We need 800 a year of a cap that closes the rear of a hollow servo drive and holds the last bearing (40 × 50 × 6) of the cable tube turning inside it. Measured back from the encoder's rear face, the encoder is 118 across with a spigot 68.96 across and 1 high, a code ring 63 across turns down to 4.6, and the bearing must lie from 5 to 11; nothing may stand out past the 118. Three M4 screws on a 100 circle at 45°, 135° and 270° come from behind and clamp cap, encoder and brake together, a cable bracket takes two M3 screws 50 from the axis at 90°, 13 apart, and a cable bundle passes at 180° and needs all beyond 41 from the axis free. All angles run counter-clockwise, seen from the encoder. The place is dry, and the bearing carries only the tube.

The cap carries a lightly loaded bearing and three screw heads, so aluminium 6061-T6 is enough. All that matters is round and on one axis, which makes it a turned part.

One 69 bore, 5 deep, fits over the encoder's spigot and gives the code ring its room. Behind it the bearing seat is 49.985, a press fit of 0.015, and a 2 mm lip stops the bearing at 11. That makes the cap 13 thick. The thickness also gives the bracket's M3 holes 5 of thread without breaking through.

The outside stays at the encoder's 118. On the cable side a flat is milled 40 from the axis. It leaves 5.5 of metal beside the 69 bore, and over 2 beside the clearance hole at 135°.

The part in FreeCAD (millimetres):

```python
"""Rear cap large. It holds the cable tube's bearing next to the code ring, and the harness bracket. The harness passes its flat.

z runs toward the drive's output, from a zero inside the motor: the encoder's rear face lies at z = -109, and the cap's back at z = -122."""

import math
import FreeCAD as App
import Part
from FreeCAD import Vector

LEAD_IN = 0.5
TIGHT = 0.015  # bearing seats
PITCH = {3: 0.5}
CLEARANCE = {4: 4.5}
BRACKET_PITCH = 13

tail_across, tail_width = 50, 6  # of the cable tube
brake_circle = 100
bracket_radius = 50

encoder_back = -109
cap_floor = encoder_back - 5
tail_seat = cap_floor - tail_width
back = tail_seat - 2
rear_pilot, rear_r = 69, 118 / 2
cap_flat = rear_pilot / 2 + 5.5
thickness = encoder_back - back


def cap_profile():
    """The closed outline (radius, z), with its chamfers."""
    lip, seat = tail_across / 2 - 0.8, (tail_across - TIGHT) / 2
    return [
        (rear_pilot / 2 + 0.3, encoder_back), (rear_pilot / 2, encoder_back - 0.3),
        (rear_pilot / 2, cap_floor),
        (seat + 0.3, cap_floor), (seat, cap_floor - 0.3),
        (seat, tail_seat),
        (lip, tail_seat),
        (lip, back + 0.3), (lip + 0.3, back),
        (rear_r - LEAD_IN, back), (rear_r, back + LEAD_IN),
        (rear_r, encoder_back - LEAD_IN), (rear_r - LEAD_IN, encoder_back),
    ]


def cap_holes():
    """Cutters for the cap's holes, all from its back. Threads are plain, at the major diameter."""
    tools = []

    # brake screws, M4
    for a in (45, 135, 270):
        x = brake_circle / 2 * math.cos(math.radians(a))
        y = brake_circle / 2 * math.sin(math.radians(a))
        tools.append(Part.makeCylinder(CLEARANCE[4] / 2, thickness + 2, Vector(x, y, back - 1)))

    # harness bracket, M3
    d, depth = 3, 5
    core, foot = d / 2 - PITCH[d] / 2, depth + 3 * PITCH[d]
    for s in (-1, 1):
        place = Vector(s * BRACKET_PITCH / 2, bracket_radius, back - 1)
        thread = Part.makeCylinder(d / 2, depth + 1, place)
        tools.append(thread.fuse(Part.makeCylinder(core, foot + 1, place)))
    return tools


points = [Vector(r, 0, z) for r, z in cap_profile()]
profile = Part.Face(Part.makePolygon(points + points[:1]))
cap = profile.revolve(Vector(0, 0, 0), Vector(0, 0, 1), 360)

# flat for the harness
beyond = Part.makeBox(rear_r, 4 * rear_r, thickness + 2, Vector(-cap_flat - rear_r, -2 * rear_r, back - 1))
cap = cap.cut(beyond)

for tool in cap_holes():
    cap = cap.cut(tool)

result = cap
Part.show(result)
```
